Seal the joint between a cast connector box and the flat sheet partition behind it, against washing down and dust. Take the centre of the joint as datum. Both faces are 286 wide and 164 high with 8 mm corner radii. Four M6 screws cross the joint at ±130, ±69. The box's room reaches ±135 sideways and ±74 up and down, but only ±109 sideways beside the screws. A rubber cable frame in the partition occupies ±88 sideways and 21 to 61 below centre, and must stay free. The joint is allowed 2 mm when closed. The box comes off for service, so the seal must not be glued. Yearly need: 600.

A cast box and a thin sheet will not close perfectly flat, so the seal has to be soft and thick enough to follow both.

Closed-cell foam 3 mm thick is to be squeezed to 2, by a third of its thickness; open cells would let water through. It is cut on a steel-rule die, a cheap tool for a flat shape at this volume.

The outline equals the joint faces, 286 by 164, so the edges locate it by eye. The window is 224 by 144. It clears the cable frame by 24 mm at each side and leaves a 10 mm band above and below. At the sides the band is 31 wide and takes in the screws.

Foam alone would not stop the screws at 2 mm: tightened fully, they would crush it flat. So a loose steel spacer ring goes round each screw, 6.6 bore, 12 outside and 2 thick; four go with each gasket. The holes are 12.5 to take the rings, where the screws alone would need only 6.6.

The 12.5 holes have 6.75 mm of foam outside them and 12.6 between them and the window, so a screw hole does not open a short way into the box.

CAD program (CadQuery, mm):

```python
"""Box gasket."""

import cadquery as cq

NECK_W = 224
BOX_W = 286
BOX_H = 164
BOX_HOLES = (BOX_W - 26, BOX_H - 26)
BOX_GASKET = 3
RING_HOLE = 12.5  # for a steel spacer ring round each screw: 6.6 bore, 12 outside, 2 thick

window = (
    cq.Workplane("XY")
    .box(NECK_W, BOX_H - 20, BOX_GASKET, centered=(True, True, False))
    .edges("|Z")
    .fillet(10)
)

result = (
    cq.Workplane("XY")
    .box(BOX_W, BOX_H, BOX_GASKET, centered=(True, True, False))
    .edges("|Z")
    .fillet(8)
    .faces(">Z")
    .workplane(origin=(0, 0, BOX_GASKET))
    .rarray(*BOX_HOLES, 2, 2)
    .hole(RING_HOLE)
    .cut(window)
)
```
